This part holds the still half of a drone's outrunner motor on its pod. Datum: the motor's axis, z = 0 on the pod's top face, mm.
- Pod: face 64 across, with a blind bore of 28.05, 5 deep. M4 × 8 screws come from below through 2 mm of roof, on a 40 circle at 45° to the arm.
- Two bearings, 24 outside and 6 wide, undersides at z −1 and 13.5. The shaft pulls the lower one upward.
- Stator: bore 65, 10 high, underside at z 7.5, bonded on.
- The motor's plug, 13.6 × 5.4, must pass down to a slot in the pod, 17 × 7, centred 24 from the axis on the arm's line.
- The rotor's ring turns round the stator with 0.5 of air gap.
- 65 N thrust, 2.7 N m torque, at 2,300 rpm.
- Rain falls through the motor.
- 400 a year.

An air gap of 0.5 mm allows hardly any error between bearings and stator. Both bearing seats and the stator's seat are therefore turned in one chucking, from 6061-T6; the windows are milled.

The bearing seats are 24.02 mm, a light fit for retaining compound, so the outer rings aren't pinched. Between them stays a land of 21 mm bore. The thrust pulls the lower bearing against this land and doesn't rest on the compound.

A 28 mm pilot centres the base on the pod. Four spokes, 9 mm wide, lie over the M4 screws and give them 6 mm of thread. The torque loads each screw with only 34 N (2.7 / 0.02 / 4).

The windows between the spokes pass the plug and let rain fall through. Beyond 24 mm radius the underside is 1.2 mm clear of the pod, so this water runs out under the rim. The wall inside the stator is 1.3 mm thick.

The part in build123d (millimetres):

```python
"""Motor base; z counts from the arm's axis, 17.5 below the pod's top face."""

import math
from build123d import *

POD_TOP_D = 64
POD_TOP = 17.5
EAR_BLEND = 3.2
MOUNT_R, MOUNT_PILOT, BASE_LOW, BASE_FLANGE, BASE_FLOOR = 20, 28, 15.5, 21.2, 23.5
BEARING_SEAT = 24.02
BEARING_W = 6
BEARING_Z = (16.5, 31)
BEARING_LAND = 21
STATOR_BORE = 65
STATOR_Z = 25
STATOR_H = 10
BASE_RECESS, BASE_RIM, BASE_SPOKE_W, BASE_DRAIN = (14.5, 24), 31.2, 9, 1.2  # rain falls through its windows, and runs out under its rim
BELL_LOW = 20


def ring_of(radius, count, start=0):
    turns = [math.radians(start + 360 * i / count) for i in range(count)]
    return [(radius * math.cos(a), radius * math.sin(a)) for a in turns]


MOUNT_HOLES = ring_of(MOUNT_R, 4, 45)


def half_section(*points):
    """Points (radius, height), to be revolved about Z."""
    with BuildSketch(Plane.XZ) as half:
        Polygon(*points, align=None)
    return half.sketch


BASE_TOP = BEARING_Z[1] + BEARING_W
BASE_UNDER = [(MOUNT_PILOT / 2 - 0.4, BASE_LOW), (MOUNT_PILOT / 2, BASE_LOW + 0.4), (MOUNT_PILOT / 2, POD_TOP), (BASE_RECESS[1], POD_TOP), (BASE_RECESS[1], POD_TOP + BASE_DRAIN),
              (POD_TOP_D / 2, POD_TOP + BASE_DRAIN), (STATOR_BORE / 2, BELL_LOW), (STATOR_BORE / 2, STATOR_Z - 2), (STATOR_BORE / 2 + 1, STATOR_Z - 1)]
BASE_OUT = [(BASE_RECESS[0], BASE_TOP), (BASE_RECESS[0], STATOR_Z + STATOR_H), (STATOR_BORE / 2 - 0.45, STATOR_Z + STATOR_H), (STATOR_BORE / 2 - 0.025, STATOR_Z + STATOR_H - 0.45),
            (STATOR_BORE / 2 - 0.025, STATOR_Z), (STATOR_BORE / 2 + 1, STATOR_Z)]
BASE_UPPER = [(BEARING_SEAT / 2 + 0.4, BASE_TOP), (BEARING_SEAT / 2, BASE_TOP - 0.4), (BEARING_SEAT / 2, BEARING_Z[1]), (BEARING_LAND / 2, BEARING_Z[1])]
BASE_LOWER = [(BEARING_SEAT / 2 + 0.4, BASE_LOW), (BEARING_SEAT / 2, BASE_LOW + 0.4), (BEARING_SEAT / 2, BEARING_Z[0] + BEARING_W), (BEARING_LAND / 2, BEARING_Z[0] + BEARING_W)]

inner, outer = BASE_RECESS
with BuildSketch(Plane.XY.offset(POD_TOP)) as windows:  # one of them passes the phase plug
    Circle(BASE_RIM)
    Circle(inner + 1, mode=Mode.SUBTRACT)
    for turn in (45, 135):
        Rectangle(STATOR_BORE, BASE_SPOKE_W, rotation=turn, mode=Mode.SUBTRACT)
    fillet(windows.vertices(), EAR_BLEND)
with BuildPart() as base:
    revolve(half_section(*BASE_UNDER, *reversed(BASE_OUT), *BASE_UPPER, *reversed(BASE_LOWER)), Axis.Z)
    revolve(half_section((inner, BASE_FLOOR), (outer, BASE_FLOOR), (outer, BASE_FLANGE), (BASE_RIM, BASE_FLANGE), (BASE_RIM, BASE_TOP), (inner, BASE_TOP)), Axis.Z, mode=Mode.SUBTRACT)
    extrude(windows.sketch, amount=BASE_FLOOR - POD_TOP, mode=Mode.SUBTRACT)
    with Locations(*MOUNT_HOLES):
        Hole(2)

result = base.part
```
